For the inside of a stiff forearm cuff; 100 are needed a year.

- Job: keep the hard cuff off the skin on the back and sides of the forearm.
- Datum: the cuff's own axis, with distances measured toward the elbow from the wrist axis.
- Cuff: a half-round arch of radius 22.4 mm inside, from 6.5 mm to 35.7 mm at its crown. Its side walls run straight on to 8 mm below the axis.
- Strap openings in both side walls reach up to 2.2 mm above the cuff's axis and must stay free.
- A countersunk screw at the crown, 27 mm back, has a 7.1 mm mouth. It is taken out from inside when the drive is serviced.
- Load: up to about 300 N between cuff and arm, most of it at the front edge.
- All-day skin contact with sweat; ISO 10993 data needed.
- The space inside is tight, so every millimetre of thickness costs wrist room.

Thickness comes first, because it is lost twice across the wrist. 2 mm of self-adhesive medical foam leaves 40.8 mm between the sides.

The strip runs over the arch from 6° above the axis on one side to 6° on the other. 22.4 × sin 6° is 2.3 mm, just above the strap openings, so the strap cannot drag on its ends and peel them. Below the strip about 10 mm of each side wall stays bare in front of and behind the strap opening, 2 mm back from the foam's face; whether the skin touches it there is to be tried. Along the arm it covers 7 to 34 mm, which keeps it 0.5 mm inside the front edge and 1.7 mm inside the rear one at the crown.

A 7.2 mm hole at 27 mm lets the screw out without lifting the bond. Cut flat, the piece is a rectangle of about 27 × 66 mm with one hole, as long as the wall it is stuck to (22.4 × π × 168/180 = 65.7 mm); it takes its curve when it is stuck in. Whether 2 mm is soft enough at the front edge under full load is to be tried.

The part in build123d (millimetres):

```python
"""Cuff liner."""

import math
from build123d import *

LINER_T = 2
CUFF_LUG_X = (22.4, 25.7)
CUFF_R = CUFF_LUG_X[0]
RAIL_SCREW_Y = -27
CUFF_LINER_Y, CUFF_LINER_FROM, LINER_HOLE_D = (-34, -7), 6, 7.2  # the hole lets the countersunk screw at the cuff's crown out
FAR = 60  # reach of a cut that runs right through
UP = (Align.CENTER, Align.CENTER, Align.MIN)


def polar(r, angle):
    return r * math.cos(math.radians(angle)), r * math.sin(math.radians(angle))


def ring_sector(inner, outer, start, end, plane):
    """Part of a ring, between two angles."""
    with BuildSketch(plane) as sector:
        Circle(outer)
        Circle(inner, mode=Mode.SUBTRACT)
        Polygon((0, 0), *[polar(FAR, start + (end - start) * k / 4) for k in range(5)], align=None, mode=Mode.INTERSECT)
    return sector.sketch


rear, front = CUFF_LINER_Y
with BuildPart() as liner:
    extrude(ring_sector(CUFF_R - LINER_T, CUFF_R, CUFF_LINER_FROM, 180 - CUFF_LINER_FROM, Plane.XZ.offset(-front)), amount=front - rear)
    with Locations((0, RAIL_SCREW_Y, 0)):
        Cylinder(LINER_HOLE_D / 2, FAR, align=UP, mode=Mode.SUBTRACT)

result = liner.part
```
